Design a small pinion that links two wheels in a servo gearbox. It stands on a fixed aluminium post, z = 0, and turns on a hardened pin of 1.005 mm that rises from it. The housing's ceiling is at z 2.5.

The wheel that drives it is pressed on low down, between z 0.1 and 0.8. That wheel's hole has 12 tooth-shaped gaps, module 0.2, shift +0.3, 2.58 mm across the gaps and 2.2 mm across the lands. The wheel that it drives has 45 teeth, module 0.2, 20°, shift +0.24, at 5.8 mm centres, and lies between z 1.25 and 2.35. That reduction is 3.75:1.

It passes 69 mN m at stall and turns at 1,560 rpm, both ways, greased for life. Sideways play on the pin shows up as slop at the output, so keep it to about 0.01 mm. We build 10,000 servos a year with one in each.

At stall the teeth push with 69 mN m / 1.2 mm = 57 N, on a gear under 3 mm across, and the bore slides on a hard pin. That calls for case-hardened steel, 16MnCr5.

Twelve teeth give the 3.75:1, with a shift of +0.3 against undercut. The lowest 0.8 mm is reduced to a stub of 2.6 mm, which still has its teeth. It presses into the wheel's 2.58 mm hole, the flanks carry the torque, and the full teeth above, 2.92 mm across, form a shoulder for the wheel.

Metal injection moulding gives teeth and stub together, and 10,000 a year are enough to justify a mould. The bore is then drilled and reamed just under size, and the part is hardened and its stub ground. The bore is honed last, to 1.015 mm, for 0.01 mm of play, because hardening would shift a finished bore by a good part of that. About 0.5 mm of metal is left under the tooth roots. The length of 2.4 mm leaves 0.1 mm below the ceiling.

CAD program (CadQuery, mm):

```python
"""Hat pinion."""

from math import acos, cos, pi, radians, sin, tan
import cadquery as cq


class Gear:
    def __init__(self, teeth, module, shift, tip, thinned, angle=20):
        self.teeth = teeth
        self.module = module
        self.shift = shift
        self.tip = tip
        self.thinned = thinned
        self.angle = angle


class Stub:
    def __init__(self, outside, length):
        self.outside = outside
        self.length = length


PIN_LEAD_IN = 0.15
PIN_A_D = 1
HAT_PINION = Gear(12, 0.2, 0.3, 2.92, 0.015)
ROOT_ROUND = 0.3  # height of the rounded root, in modules
PIN_PLAY = 0.015
HAT_STUB = Stub(2.6, 0.8)
HAT_PINION_L = 2.4


def polar(r, angle):
    return r * cos(angle), r * sin(angle)


def root_d(gear):
    return gear.module * (gear.teeth - 2.5 + 2 * gear.shift)


def flank(gear, foot, outer, thinned):
    """Radius and half angle of a tooth at five points of its involute, from the foot's radius, or the base circle where that is larger, to the outer diameter."""
    pressure = radians(gear.angle)
    base = gear.module * gear.teeth / 2 * cos(pressure)
    half = (pi / 2 + 2 * gear.shift * tan(pressure) - thinned / gear.module) / gear.teeth + tan(pressure) - pressure
    start = max(foot, base)
    radii = [start + (outer / 2 - start) * (k / 4) ** 1.5 for k in range(5)]
    return [(r, half - tan(acos(base / r)) + acos(base / r)) for r in radii]


def toothed(gear):
    """The outline of a spur gear with rounded roots, and one tooth on +x."""
    inner, pitch = root_d(gear), 2 * pi / gear.teeth
    foot = inner / 2 + ROOT_ROUND * gear.module
    side = flank(gear, foot, gear.tip, gear.thinned)
    (start, wide), (tip, narrow) = side[0], side[-1]
    outline = cq.Workplane("XY").moveTo(*polar(foot, -wide))
    for middle in (k * pitch for k in range(gear.teeth)):
        rising = [polar(r, middle - a) for r, a in side]
        falling = [polar(r, middle + a) for r, a in reversed(side)]
        if start > foot + 1e-6:
            outline = outline.lineTo(*rising[0])
        outline = (
            outline.spline(rising[1:], includeCurrent=True)
            .threePointArc(polar(tip, middle), falling[0])
            .spline(falling[1:], includeCurrent=True)
        )
        if start > foot + 1e-6:
            outline = outline.lineTo(*polar(foot, middle + wide))
        outline = outline.threePointArc(polar(inner / 2, middle + pitch / 2), polar(foot, middle + pitch - wide))
    return outline.close()


def pin_lead_in(d):
    return cq.Workplane(obj=cq.Solid.makeCone(d / 2 + PIN_LEAD_IN, d / 2, PIN_LEAD_IN))


gear = HAT_PINION
length = HAT_PINION_L
stub = HAT_STUB
stub_z = 0
pin_d = PIN_A_D

around_stub = (
    cq.Workplane("XY")
    .workplane(offset=stub_z)
    .circle(gear.tip)
    .circle(stub.outside / 2)
    .extrude(stub.length)
)

result = (
    toothed(gear)
    .extrude(length)
    .cut(around_stub)
    .cut(cq.Workplane("XY").circle((pin_d + PIN_PLAY) / 2).extrude(length))
    .cut(pin_lead_in(pin_d + PIN_PLAY))
)
```
